Cameras of up to 9.07 kg hang under our drone from one small plate. Its centre is the datum. From above, four 6 mm posts, tapped M3, meet it at (±24, ±15) mm. From below, the customer's gimbal bolts on with four M3 screws at (±15, ±15) mm. The gimbal's face is flat and may cover the whole underside, so nothing may stand proud there.

The worst load is a 2 g landing, 178 N straight down, shared by the four gimbal screws. The gimbal's screws must be reachable from above. The plate works outdoors and is handled at each camera change. One per aircraft, 100 a year; every gram counts.

A flat underside decides how the posts are fixed. Their M3 screws come from below in 6 mm countersinks. In a 2 mm plate these are 1.3 mm deep and leave 0.7 mm of straight hole beneath the head.

Each gimbal screw brings 44.5 N, 9 mm from the nearest post, so the strip between them bends with 400 N mm. The strip is 10 mm wide, less a 3.4 mm hole. At 2 mm thick this gives about 91 MPa, well within 7075-T6.

The outline is 58 × 40 mm with 5 mm corners, just enough to surround the eight holes. A 40 × 20 mm window removes the middle, where the load does not pass, and leaves 3.3 mm beside the gimbal holes. The plate is laser-cut, countersunk and anodised. A new camera pattern would need only a new cutting file.

CAD program (CadQuery, mm):

```python
"""Payload plate. The gimbal bolts flat to its underside, where no screw head stands proud.

Drawn upside down: the underside lies at z = 0, and z points down.
"""

import cadquery as cq

M3_CLEAR = 3.4
SINK_D = 6  # DIN 7991 M3 head, which leaves a land in a 2 mm plate
THIN_PLATE = 2
WINDOW_R = 3
DROP_PITCH = (48, 30)
PAYLOAD_PLATE, PAYLOAD_WINDOW, GIMBAL_PITCH = (58, 40), 20, 30  # four M3 on a square

window = (
    cq.Workplane("XY")
    .rect(GIMBAL_PITCH + 10, PAYLOAD_WINDOW)
    .extrude(-THIN_PLATE)
    .edges("|Z")
    .fillet(WINDOW_R)
)

plate = (
    cq.Workplane("XY")
    .rect(*PAYLOAD_PLATE)
    .extrude(-THIN_PLATE)
    .edges("|Z")
    .fillet(5)
    .cut(window)
    .faces(">Z")
    .workplane(origin=(0, 0, 0))
    .rarray(GIMBAL_PITCH, GIMBAL_PITCH, 2, 2)
    .hole(M3_CLEAR)
    .faces(">Z")
    .workplane(origin=(0, 0, 0))
    .rarray(*DROP_PITCH, 2, 2)
    .cskHole(M3_CLEAR, SINK_D, 90)
)

result = plate
```
